Sits near the top of a signal tower's sounder. It holds a piezo disc below and a waterproof membrane above, and couples the disc's 2.8 kHz tone to the air.

Datum: the ledge that it rests on; z up, on the axis.

- Housing: ledge from 41 mm diameter out to the 44.3 mm bore; joined with sealant.
- Disc: brass, 35 mm, 0.3 mm thick, ceramic on its lower face. It must flex freely, held only near a circle of 22.6 mm.
- Membrane: 34 mm, with an adhesive rim from 30 mm outward. It needs a seat above the spray that enters the side openings between z = 2 and 4.5.
- Cap feet, out to 44.1 mm, end at z = 2.2; the cap's ceiling is at z = 9.
- Free depth below the ledge: 10 mm.
- −30 to +50 °C; 30,000 a year.

I start with a 2 mm plate, 44 mm across. It fills the housing's bore with 0.15 mm of play and stops just below the cap's feet, so they keep it in even if the sealant lets go.

Under the plate a ring 2.5 mm high comes down to an edge only 0.6 mm wide, at 22 to 23.2 mm diameter. The disc is glued there, near its nodal circle, so the ring hardly damps it. Ring, disc and plate enclose a shallow cavity, which opens upward through a 12 mm port. These sizes aim at the disc's 2.8 kHz; the tuning has to be measured.

On top, a rim from 30 to 34 mm lifts the membrane 2.5 mm, level with the top of the side openings. The membrane's free area is then six times the port's, so it moves little and passes sound well.

ABS moulds this in two plates. The gate sits on a flat 0.5 mm deep, so its vestige cannot foul the bore.

The model, in CadQuery:

```python
"""Sound chamber."""

from math import radians, tan
import cadquery as cq

WALL = 2
DRAFT = 1
OUTLET_H = 2.5
CHAMBER_R = 22
GATE_FLAT = 0.5  # on the chamber's rim, keeps the gate's vestige off the seat
CAVITY_R, CAVITY_H, PORT_D, EDGE_W = 11, 2.5, 12, 0.6  # resonates at 2.8 kHz with the membrane and the room under the cap
VENT_D = 34
VENT_FREE_D = 30


def lean(height, angle=DRAFT):
    return height * tan(radians(angle))


chamber = (
    cq.Workplane("XZ")
    .polyline([
        (PORT_D / 2, WALL), (PORT_D / 2, 0), (CAVITY_R - lean(CAVITY_H), 0), (CAVITY_R, -CAVITY_H),
        (CAVITY_R + EDGE_W, -CAVITY_H), (CAVITY_R + 2 * EDGE_W, 2 * EDGE_W - CAVITY_H),
        (CAVITY_R + 2 * EDGE_W + lean(CAVITY_H), 0), (CHAMBER_R, 0), (CHAMBER_R, WALL),
    ])
    .close()
    .revolve(360, (0, 0), (0, 1))
)

# lifts the membrane above the outlets' spray
ring = (
    cq.Workplane("XY", origin=(0, 0, WALL))
    .circle(VENT_D / 2)
    .circle(VENT_FREE_D / 2)
    .extrude(OUTLET_H)
)

gate = (
    cq.Workplane("YZ", origin=(GATE_FLAT - CHAMBER_R, 0, 0))
    .rect(2 * CHAMBER_R, 2 * CHAMBER_R)
    .extrude(-CHAMBER_R)
)

result = chamber.union(ring).cut(gate)
```
